The free end of a ball screw turns at up to 3,000 rpm inside a hollow steel rod, and we want it kept from swinging against the rod.

The screw is 8 mm across and ends in a plain 5 mm journal, with 5.4 mm between its shoulder and a retaining clip. The rod's bore is 13 mm, and the rod slides over the journal at up to 300 mm/s without turning. Air in the rod must pass your piece freely in both directions. There is no steady load, only the screw's own unbalance. Grease is present. The yearly number is 1,500.

The piece slides in the rod and lets the screw turn in it, so it needs a bearing plastic on both surfaces. It is moulded in acetal.

Its bore is 5.2 mm; at 3,000 rpm the journal rubs at 0.8 m/s. The outside is 12.6 mm at the wide face and narrows by 1° of draft. The two plays together let the tip move 0.3 mm a side, which is far less than the gap between screw and rod, and leave room for the tube's tolerance.

Six round flutes, 4 mm across, leave about 35 mm² for air. With the rod at full speed the air passes at roughly 133 / 35 x 0.3 = 1.1 m/s, so no pressure builds up. The flutes still leave at least 1.6 mm round the bore.

A width of 5 mm gives 0.4 mm of end play under the clip.

The model, in CadQuery:

```python
"""Tip support. Steadies the screw's tip in the rod; air passes through its flutes"""

import math

import cadquery as cq

DRAFT = 1
ROD_BORE = 13
TIP_D = 5
SUPPORT_D, SUPPORT_L, SUPPORT_PLAY, SUPPORT_FLUTE_D = ROD_BORE - 0.4, 5, 0.2, 4


def section(inset):
    """The fluted outline, drawn in by inset all round."""
    return (
        cq.Sketch()
        .circle(SUPPORT_D / 2 - inset)
        .parray(SUPPORT_D / 2, 0, 360, 6)
        .circle(SUPPORT_FLUTE_D / 2 + inset, mode="s")
        .reset()
    )


front = section(SUPPORT_L * math.tan(math.radians(DRAFT)))
support = (
    cq.Workplane("XZ")
    .placeSketch(section(0), front.moved(cq.Location(cq.Vector(0, 0, -SUPPORT_L))))
    .loft()
)
bore = cq.Workplane("XZ").circle((TIP_D + SUPPORT_PLAY) / 2).extrude(-SUPPORT_L)

result = support.cut(bore)
```
